Design the large gear of a right-angle rotor drive for a toy quadcopter. It sits on the rotor's shaft and is driven by a brass pinion. Datum: the rotor's axis, z = 0 on the top face of the lower bush.

- Shaft: 1.5 mm under the knurl that grips the gear. Its collar's underside is at z = 5.55 and bears on the gear. Leave 0.2 mm above the lower bush, on which the gear may run.
- Pinion: 9 teeth, module 0.4, 20°, profile shift 0.3, tip diameter 4.64 mm. Its axis is at z = 4.1, and its teeth cover radii 3.3 to 6.5 mm. The motor's 1 mm shaft runs on through it to radius 2.4 mm.
- Ratio: 23 to 9.
- Case: 10.96 mm inside diameter at the floor, floor at z = -0.2.
- Torque: 2.5 mN m in hover, 9 mN m at start; 11,500 rpm at most.
- Light grease; 200,000 a year.

Acetal runs quietly on brass with little grease, and moulding gives 23 face teeth at no cost per tooth. The case sets the size: I make the gear 10.4 mm across, which leaves at least 0.25 mm all round. The teeth lie between radii 4.3 and 5.2 mm. At start they carry about 9 / 4.75 = 1.9 N, and a little more for friction.

A crown tooth changes shape along its width, so each space follows the pinion's rolling at its own radius. At the inner end the flanks are relieved by 0.05 mm, so that the pinion bears on a flank and not on an edge.

The hub is 5.35 mm long and fills the space from the collar down to 0.2 mm above the bush. That length also steadies the thin gear on its shaft. The bore is 1.44 mm, a 0.06 mm press, with a lead-in at the top. The gate sits on the back of the web, where a stub has room above the case floor.

The part in build123d (millimetres):

```python
"""Crown gear. The brief's datum, the top face of the lower bush, lies at z = 1.6 here."""

import math
from build123d import *

DRAFT = 0.5
LEAD_IN = 0.3
MOTOR_Z = 5.7
MODULE, PRESSURE, SHIFT, BACKLASH = 0.4, 20, 0.3, 0.14
PINION_TEETH, CROWN_TEETH = 9, 23
CROWN_IN, CROWN_OUT = 4.3, 5.2
CROWN_RELIEF = 0.08  # off each flank 0.15 mm inside the teeth, fading outward: 0.05 is left at their inner end, so that the pinion bears on the flank and not on its edge
CROWN_TIP, CROWN_ROOT = MOTOR_Z - 1.6, MOTOR_Z - 2.55
CROWN_BACK = CROWN_ROOT - 0.9
CROWN_HUB_D = 3.4
SHAFT_D = 1.5
COLLAR_H = 0.6
BUSH_L = 1.5
LOWER_BUSH, UPPER_BUSH = 0.1, 7.8  # their lower faces
END_PLAY, RISE = 0.25, 0.05  # lift raises the collar by RISE to the upper bush, tooth force puts the gear's foot on the lower: the greased teeth mesh on either
GEAR_FOOT, GEAR_TOP = LOWER_BUSH + BUSH_L + END_PLAY - RISE, UPPER_BUSH - RISE - COLLAR_H
PRESS = 0.06
UP = (Align.CENTER, Align.CENTER, Align.MIN)
CUT = Mode.SUBTRACT
LEAN = math.tan(math.radians(DRAFT))


def post(d, z0, z1, mode=Mode.ADD, end=None):
    """A round post or well, d across at z0 and drafted toward z1, or a cone to the diameter given."""
    end = end or d - 2 * LEAN * abs(z1 - z0)
    with Locations((0, 0, z0)):
        Cone(d / 2, end / 2, abs(z1 - z0), rotation=(0 if z1 > z0 else 180, 0, 0), align=UP, mode=mode)


def rod(d, z0, z1, mode=Mode.ADD):
    with Locations((0, 0, min(z0, z1))):
        Cylinder(d / 2, abs(z1 - z0), align=UP, mode=mode)


def bore(d, z0, z1, lead=LEAD_IN):
    """A plain hole from its mouth at z0 to z1, with a lead-in."""
    rod(d, z0, z1, CUT)
    post(d + 2 * lead, z0, z0 + math.copysign(lead, z1 - z0), CUT, end=d)


def outline(*corners):
    """A closed outline through corners (x, y) or (x, y, radius)."""
    with BuildSketch(mode=Mode.PRIVATE) as sketch:
        with BuildLine():
            Polyline(*[c[:2] for c in corners], close=True)
        make_face()
        for x, y, r in (c for c in corners if len(c) > 2 and c[2]):
            fillet(sketch.vertices().sort_by_distance((x, y, 0))[0], r)
    return sketch.sketch


def turned(*corners, mode=Mode.ADD):
    """A profile of (radius, z) turned about z."""
    add(revolve(Plane.XZ * outline(*corners), Axis.Z, mode=Mode.PRIVATE), mode=mode)


PITCH_R = MODULE * PINION_TEETH / 2
BASE_R = PITCH_R * math.cos(math.radians(PRESSURE))


def half_tooth(r):
    """Half the angle of a pinion tooth at radius r, in degrees."""
    involute = lambda a: math.tan(a) - a
    at_pitch = (math.pi / 2 + 2 * SHIFT * math.tan(math.radians(PRESSURE))) / PINION_TEETH
    return math.degrees(at_pitch + involute(math.radians(PRESSURE)) - involute(math.acos(min(BASE_R / r, 1))))


def crown_gap(r, relief=0):
    """A tooth space of the crown gear at radius r: the rack that the pinion rolls on there."""
    rolling = max(r * PINION_TEETH / CROWN_TEETH, BASE_R * 1.03)
    flank = math.tan(math.acos(BASE_R / rolling))
    half = lambda z: max(rolling * math.radians(half_tooth(rolling)) + BACKLASH / 2 + relief + (z - MOTOR_Z + rolling) * flank, 0.04)
    top = CROWN_TIP + 0.05
    return Plane.XZ.offset(r) * outline((-half(top), top), (-half(CROWN_ROOT), CROWN_ROOT), (half(CROWN_ROOT), CROWN_ROOT), (half(top), top))


with BuildPart() as gear:
    turned((0, GEAR_FOOT), (CROWN_HUB_D / 2 - 0.3, GEAR_FOOT), (CROWN_HUB_D / 2, CROWN_BACK), (CROWN_OUT, CROWN_BACK), (CROWN_OUT, CROWN_TIP), (CROWN_IN, CROWN_TIP),
           (CROWN_IN, CROWN_ROOT - 0.05), (CROWN_HUB_D / 2, CROWN_ROOT - 0.05), (CROWN_HUB_D / 2 - 0.05, GEAR_TOP), (0, GEAR_TOP))
    sections = [crown_gap(CROWN_IN - 0.15, CROWN_RELIEF), crown_gap((CROWN_IN + CROWN_OUT) / 2 - 0.2), crown_gap(CROWN_OUT + 0.02)]
    gap = loft(sections, ruled=True, mode=Mode.PRIVATE)
    with PolarLocations(0, CROWN_TEETH):
        add(gap, mode=CUT)
    bore(SHAFT_D - PRESS, GEAR_TOP, GEAR_FOOT, lead=0.2)

result = gear.part
```
